- Stops a push rod from turning while a ball screw moves it ±35.2 mm to its limit switches, or ±42 mm at most, to metal, and guides its lower end.
- Datum: the screw's axis and the top of the ball nut's flange; x and y level.
- Nut: body 22 mm, upward. Flange 42 mm, with flats at x = ±16, below. Four M4 screws on a 32 mm circle at 45 degrees run up into a tube 40 mm across.
- Guides: two greased upright steel bars, 19.95 mm wide, running faces at x = ±22.525. At mid stroke they end 48 mm below the datum. Play wanted: 0.05 mm each way.
- Bush: guides the tube above, with 0.03 mm of play. At mid stroke its top is 65.5 mm above the datum.
- Room: x = ±25.5, y = ±23. Beside the flange it is free to 28.5 mm below the datum for x beyond 17 and y within ±15.
- Limit switches: a blade at x = -7 must reach between y = -26 and -28, in a groove 6 mm wide.
- Buffers, above and below at (±19.5,±18): stems 3 mm, 3.5 long.
- Torque: 0.96 N m. Ten a year.

The piece rubs on greased steel, so it is phosphor bronze and needs no separate liners. It is an 8 mm plate clamped between nut and tube, with a slot 20 mm wide at each side for the bars. The slot floors are 45 mm apart, which gives the 0.05 mm of play. One T-slot cutter makes both slots from one zero, because two set-ups could use up so small a play.

The torque is light: 0.96 / 0.048 = 20 N on each bar. Leaning matters more, so two shoes hang 28 mm down along the bars. They lengthen the guide to 36 mm without taking any stroke. In the lowest 22 mm of travel they run off the bars' ends, until 14 mm of guide is left, but there the bush is farther off and the rod leans less. They stand 35 mm apart and pass the nut's flats with 1.5 mm on each side.

A fin 2 mm thick reaches to y = -27.5 and trips the switches. The buffers' stems grip in 2.8 mm through holes, one from above and one from below.

The model, in CadQuery:

```python
"""Slider."""

import cadquery as cq

METRIC = {2: (0.4, 2.4, 4.4, 3.8, 1.5), 2.5: (0.45, 2.9, 5, 4.5, 2), 3: (0.5, 3.4, 6, 5.5, 2.5), 4: (0.7, 4.5, 7.5, 7, 3),
          5: (0.8, 5.5, 9.5, 8.5, 4), 6: (1, 6.6, 11, 10, 5), 8: (1.25, 9, 15, 13, 6), 10: (1.5, 11, 18, 16, 8)}
LEAD = 0.5
ROD_W = 62
TOWER_SIDE = 4.5
BAR_W = 20
BAR_T = 4
SLIDER_T = 8
SLIDER_L = 50.4
SLIDER_W = 44
SHOE_L, SHOE_IN, SHOE_W = 28, 17.5, 27  # two shoes hang from the slider along the bars; with the bush they guide the rod over 58 at least up to the upper limit switch, so that it leans 1 in 1450 at most
FIN_X = -7
FIN_T = 2
FIN_REACH = 27.5
BUFFER_STEM = 3
BUFFER_AT = (19.5, 18)
BUFFER_HOLE = BUFFER_STEM - 0.2  # grips the stem
NUT_D = 22
NUT_PCD = 32
UPWARD = (True, True, False)

ROOM_X = ROD_W / 2 - TOWER_SIDE
SHOE_FLOOR = ROOM_X - BAR_T  # from the screw's axis to the floor of each guide slot

fin = cq.Workplane(origin=(FIN_X, -FIN_REACH / 2, 0)).box(FIN_T, FIN_REACH, SLIDER_T, centered=UPWARD)

slider = (
    cq.Workplane()
    .box(SLIDER_L, SLIDER_W, SLIDER_T, centered=UPWARD)
    .edges("|Z").fillet(2)
    .union(fin)
    .faces(">Z").workplane(origin=(0, 0, 0))
    .hole(NUT_D)
    .faces("<Z").edges(cq.selectors.RadiusNthSelector(-1)).chamfer(LEAD)
    .polarArray(NUT_PCD / 2, 45, 360, 4)
    .hole(METRIC[4][1])
    .rarray(2 * BUFFER_AT[0], 2 * BUFFER_AT[1], 2, 2)
    .hole(BUFFER_HOLE)
)

for side in (-1, 1):
    shoe = (
        cq.Workplane(origin=(side * (SHOE_IN + SLIDER_L / 2) / 2, 0, -SHOE_L))
        .box(SLIDER_L / 2 - SHOE_IN, SHOE_W, SHOE_L, centered=UPWARD)
        .edges("|Z").fillet(3)
    )
    slot = (
        cq.Workplane(origin=(side * (SHOE_FLOOR + ROOM_X) / 2, 0, -SHOE_L))
        .box(BAR_T, BAR_W, SHOE_L + SLIDER_T, centered=UPWARD)
    )
    slider = slider.union(shoe).cut(slot)

result = slider
```
